- Turns compressed air and 3 mm dry ice pellets into a fast jet that strips grease from duct walls.
- Feed: a tube of 16 bore with an M22 x 1.5 male thread, 15 long.
- Air: up to 10 bar, and no more than 5 m3 of free air a minute.
- The push back on the crawler may not pass 50 N.
- It whirls round the crawler's axis at 60 rpm, with its tip about 100 out, so weight counts. From the inner end of the tube's thread it may reach 58 at most.
- Pellets must not lodge in it; they are at -79 °C.
- Crews change it with a spanner.
- 30 a year.

Air supply and recoil both fix the throat. At 6.5 across it passes about 4.3 m3/min at 10 bar and pushes back with 33 mm2 x 1.1 N/mm2 x 1.28 = 47 N. It is also twice a pellet's size.

From the 16 bore a cone leads down to the throat with no step for ice to settle on. Behind it the bore widens to 9.1 over 23. That is twice the throat's area, which brings air at 10 bar down to about the pressure outside.

I turn it from aluminium 6061. It weighs about 65 g, against 190 in steel, and that weight whirls far from the axis. The outside is 32 across at the thread and tapers to 19 at the tip, 51 from its rear face.

Two spanner flats, 28 apart, leave 2.8 of wall over the thread's relief: 1 x 11.2 / 2.8 = 4 MPa from the pressure.

The part in build123d (millimetres):

```python
"""Nozzle."""

import math
from build123d import *

RELIEF = 2.65
BORE = 16
BLAST_D = 22
BLAST_THREAD_L = 15
NOZZLE_D = 32
NOZZLE_L = 51
NOZZLE_BARREL = 21
NOZZLE_TIP = 19
NOZZLE_AF, NOZZLE_FLAT_AT, NOZZLE_FLAT_L = 28, 12, 10
THROAT, THROAT_FROM, THROAT_TO, NOZZLE_EXIT = 6.5, 24, 28, 9.1  # at 10 bar it passes 4.3 m3 of air a minute and pushes back with 47 N
UP = (Align.CENTER, Align.CENTER, Align.MIN)


def polar(r, turn):
    return r * math.cos(math.radians(turn)), r * math.sin(math.radians(turn))


def facing(origin, z, x=None):
    """A place whose z points along z."""
    return Plane(origin=origin, z_dir=z, x_dir=x).location


def radial(r, turn, z):
    """A place on a round face about Z that looks outward."""
    return facing((*polar(r, turn), z), (*polar(1, turn), 0), (0, 0, 1))


def turned(*corners):
    """Half section about Z through corners (diameter, z), or (diameter, z, chamfer)."""
    with BuildSketch(Plane.XZ) as section:
        Polygon(*[(d / 2, z) for d, z, *_ in corners], align=None)
        for d, z, *size in corners:
            if size:
                chamfer(section.vertices().sort_by_distance((d / 2, z, 0))[0], size[0])
    return section.sketch


floor = BLAST_THREAD_L
with BuildPart() as nozzle:
    revolve(turned((BLAST_D, 0, 0.3), (NOZZLE_D, 0, 1), (NOZZLE_D, NOZZLE_BARREL), (NOZZLE_TIP, NOZZLE_L, 0.8), (NOZZLE_EXIT, NOZZLE_L), (THROAT, THROAT_TO),
                   (THROAT, THROAT_FROM), (BORE, floor), (BLAST_D + 0.4, floor), (BLAST_D + 0.4, floor - RELIEF), (BLAST_D, floor - RELIEF)), Axis.Z)
    with Locations(*[radial(NOZZLE_AF / 2, turn, NOZZLE_FLAT_AT) for turn in (90, 270)]):
        Box(NOZZLE_FLAT_L, NOZZLE_D, NOZZLE_D, align=UP, mode=Mode.SUBTRACT)

result = nozzle.part
```
